Inside the last joint of a robot, a thin-walled flexible gear cup is screwed by its boss to a steel hub. We need something under the screw heads that presses the boss down evenly.

The boss is 27.2 across and 3.6 thick, with an 11 mm centre hole and six 5.5 holes on a 19 circle. M5x12 cap screws go through it into the hub; their heads are 8.5 across and 5 high. The joint must carry 34 N m by friction. From the boss's upper face there are 11.8 mm up to a cap that turns at motor speed, 13 across. The head of the cap's M3 screw, 5.5 across, hangs 3 mm below it on the axis and turns with it.

The cup is packed with grease. 300 a year.

Single washers don't fit here. M5 washers are 10 across and the screws stand only 9.5 apart, so they would overlap. One ring under all six heads solves that and loads the boss all round.

The joint needs 34 N m / 9.5 mm = 3.6 kN of friction. At 0.15 that is 24 kN of clamping, or 4 kN for each screw, easy for M5. C45 stands up to that under the heads.

I make the ring 28 across, just over the 27.5 to which the heads reach. The bore is 11 like the boss. At 3 mm thick the M5x12 screws still engage 5.4 mm in the hub, and their heads stay 3.8 mm below the turning cap. The cap's own screw head ends only 0.8 mm higher than they do, but it turns in the middle, 2.5 mm inside them, and stays clear.

It is turned from bar, drilled with six 5.5 holes and blackened.

CAD program (build123d, mm):

```python
"""Clamp ring."""

import math
from collections import namedtuple
from build123d import *

WAYS = {"+x": ((1, 0, 0), (0, 1, 0)), "-x": ((-1, 0, 0), (0, -1, 0)), "+y": ((0, 1, 0), (-1, 0, 0)),
        "-y": ((0, -1, 0), (1, 0, 0)), "+z": ((0, 0, 1), (1, 0, 0)), "-z": ((0, 0, -1), (1, 0, 0))}
PURGE_D, OUTLET_D, MONITOR_D = 9.73, 16, 20  # ports G1/8, M16 x 1.5 and M20 x 1.5
PITCH = {3: 0.5, 4: 0.7, 5: 0.8, 6: 1, 8: 1.25, 10: 1.5, 12: 1.75, PURGE_D: 0.907, OUTLET_D: 1.5, MONITOR_D: 1.5}
CLEAR = {3: 3.4, 4: 4.5, 5: 5.5, 6: 6.6, 8: 9, 12: 13.5}
TAP_DRILL = {3: 2.5, 4: 3.3, 5: 4.2, 6: 5, 8: 6.8, 10: 8.5, 12: 10.2, PURGE_D: 8.8, OUTLET_D: 14.5, MONITOR_D: 18.5}
RUN_OUT = 2  # pitches of drilled hole under a blind thread
LEAD_IN = 0.5
SLOT_PLAY = 1  # a dowel that only clocks a piece stands in a slot that is this much longer than wide
Holes = namedtuple("Holes", "kind d face spots depth")


def facing(way, x=0, y=0, z=0):
    """The face through a point that looks along an axis."""
    return Plane((x, y, z), x_dir=WAYS[way][1], z_dir=WAYS[way][0])


def polar(radius, angle, x=0, y=0):
    return x + radius * math.cos(math.radians(angle)), y + radius * math.sin(math.radians(angle))


def circle_of(count, across, start=0):
    return tuple(polar(across / 2, start + k * 360 / count) for k in range(count))


CUP_BORE = 11
CUP_BOSS_SPOTS = circle_of(6, 19, 30)
CLAMP_T = 3
CLAMP_HOLES = {"flexspline": Holes("plain", CLEAR[5], facing("+z", z=CLAMP_T), CUP_BOSS_SPOTS, CLAMP_T)}


def stepped(*steps):
    """Corners (radius, z) of a turned face from its steps (diameter, from z, to z)."""
    return [(d / 2, z) for d, low, high in steps for z in (low, high)]


Turned = namedtuple("Turned", "outside inside rounds", defaults=[{}])
CLAMP_RING = Turned(stepped((28, 0, CLAMP_T)), stepped((CUP_BORE, 0, CLAMP_T)))


def slab(sketch, face, start, end):
    """A sketch laid on a face and drawn out between two heights above it."""
    return Solid.extrude(sketch.face().moved(face.offset(start).location), face.z_dir * (end - start))


def spun(face, corners):
    """A solid of revolution about a face's normal, from corners (radius, height)."""
    with BuildPart() as solid:
        with BuildSketch(Plane.XZ):
            with BuildLine():
                Polyline((0, corners[0][1]), *corners, (0, corners[-1][1]), close=True)
            make_face()
        revolve(axis=Axis.Z)
    return solid.part.moved(face.location)


def broken(corners, spared=(), size=LEAD_IN):
    """An anticlockwise outline with a chamfer at each square outer corner that isn't spared."""
    out = []
    for a, b, c in zip(corners[-1:] + corners[:-1], corners, corners[1:] + corners[:1]):
        back, on = Vector(a) - Vector(b), Vector(c) - Vector(b)
        if b[0] > 0 and b not in spared and min(back.length, on.length) > 0.9 and on.normalized().cross(back.normalized()).Z > 0.9:
            edge = size if min(back.length, on.length) > 2 else 0.3
            out += [tuple(Vector(b) + way.normalized() * edge)[:2] for way in (back, on)]
        else:
            out.append(b)
    return out


def half_section(turned):
    return broken(turned.outside + turned.inside[::-1], turned.rounds)


def dowel_slot(width, spot):
    with BuildSketch() as outline:
        with Locations(spot):
            SlotCenterToCenter(SLOT_PLAY, width, rotation=math.degrees(math.atan2(spot[1], spot[0])))
    return outline.sketch


def drill(patterns):
    """Cuts hole patterns from the piece being built."""
    for kind, d, face, spots, depth in patterns.values():
        if kind == "slot":
            add([slab(dowel_slot(d, spot), face, -depth, 0) for spot in spots], mode=Mode.SUBTRACT)
            continue
        corners = [(d / 2, 0), (d / 2, -depth)]
        if kind == "blind":
            corners += [(TAP_DRILL[d] / 2, -depth), (TAP_DRILL[d] / 2, -depth - RUN_OUT * PITCH[d])]
        if kind == "coned":
            corners[1:] = [(d / 2, -depth - 0.5), (d / 2 - 0.1, -depth - 0.5), (0.1, -depth - 0.4 - 0.3 * d)]
        hole = spun(Plane.XY, corners)
        with Locations(*[face.location * Pos(spot) for spot in spots]):
            add(hole, mode=Mode.SUBTRACT)


turned = CLAMP_RING
holes = CLAMP_HOLES

with BuildPart() as piece:
    with BuildSketch(Plane.XZ) as section:
        Polygon(*half_section(turned), align=None)
        for corner, radius in turned.rounds.items():
            fillet(section.vertices().sort_by_distance((*corner, 0))[0], radius)
    revolve(axis=Axis.Z)
    drill(holes)

result = piece.part
```
